This ring sits round the nozzle of a safety valve, just under the disc. Its height sets how far the pressure falls before the valve shuts. Depths are below the nozzle's seat.

The nozzle has an M18 × 1 male thread from 10.5 up to 2.5 mm deep, and a 22 mm step at 12 mm that stops the ring. The disc's rim, 20.5 to 21.6 mm in diameter, is 2 mm deep when shut. The ring's top must travel from there to 4.5 mm deep.

A radial lock screw, 7.5 mm deep, ends in a 60° cone with its tip 11.5 mm from the axis. It must keep the ring from turning, in height steps of 0.1 mm or less, without pressing on it. With the screw out, a screwdriver through its M8 hole turns the ring. The screw's boss ends 19 mm from the axis.

Wet steam to 200 °C; 2,000 a year.

Steps of 0.1 mm on a 1 mm pitch need at least 10 catches a turn. I mill 20 notches, which gives 0.05 mm.

The ring is 7.5 mm high, so it rests on the nozzle's step when its top is 4.5 mm deep. The notched band is 27 mm in diameter and 5 mm high, and the lock screw's axis stays on it over the whole travel. The notches are 60° vees, like the screw's cone, with a 1 mm round at the root. They leave teeth that are almost pointed, so the cone turns the ring into the nearest notch as it goes in. The root circle is 22 mm, which leaves 2 mm of wall over the thread and keeps the tip 0.5 mm clear.

Above the band the ring narrows to a 21.5 mm nose that faces the disc's rim. The nose lies inside the root circle, so the cutter leaves it whole. Brass bar, turned, threaded, milled and parted off.

CAD program (FreeCAD, mm):

```python
"""Blowdown ring. Its teeth are pointed, so that the lock screw's cone turns it into the nearest notch.

Z runs up from the ring's underside, which is 12 mm below the nozzle's seat when the ring rests on the step.
"""

import math
import FreeCAD as App
import Part
from FreeCAD import Vector

RING_THREAD = (18, 1)
RING_D, RING_H, RING_BAND_H, RING_NOSE_D, RING_LEAD_D, RING_LEAD_H = 27, 7.5, 5, 21.5, 18.4, 0.5
NOTCHES, NOTCH_ANGLE, NOTCH_R, NOTCH_ROOT_D = 20, 60, 1, 22

RING = [(RING_D - 1, 0), (RING_D, 0.5), (RING_D, RING_BAND_H), (RING_NOSE_D, RING_H - 0.75), (RING_NOSE_D, RING_H)]
BORE = [(RING_THREAD[0], RING_H), (RING_THREAD[0], RING_LEAD_H), (RING_LEAD_D, RING_LEAD_H), (RING_LEAD_D, 0)]
FLANK = math.radians(NOTCH_ANGLE / 2)

apex, depth = NOTCH_ROOT_D / 2 + NOTCH_R - NOTCH_R / math.sin(FLANK), RING_D - NOTCH_ROOT_D
points = [Vector(apex, 0, 0), *[Vector(apex + depth, side * depth * math.tan(FLANK), 0) for side in (-1, 1)]]
notch = Part.Face(Part.makePolygon(points + points[:1])).extrude(Vector(0, 0, RING_H))
notch = notch.makeFillet(NOTCH_R, [e for e in notch.Edges if e.CenterOfMass.x < apex + 0.01])

points = [Vector(d / 2, 0, z) for d, z in RING + BORE]
ring = Part.Face(Part.makePolygon(points + points[:1])).revolve(Vector(0, 0, 0), Vector(0, 0, 1), 360)
for i in range(NOTCHES):
    ring = ring.cut(notch.rotated(Vector(0, 0, 0), Vector(0, 0, 1), i * 360 / NOTCHES))

result = ring
Part.show(result)
```
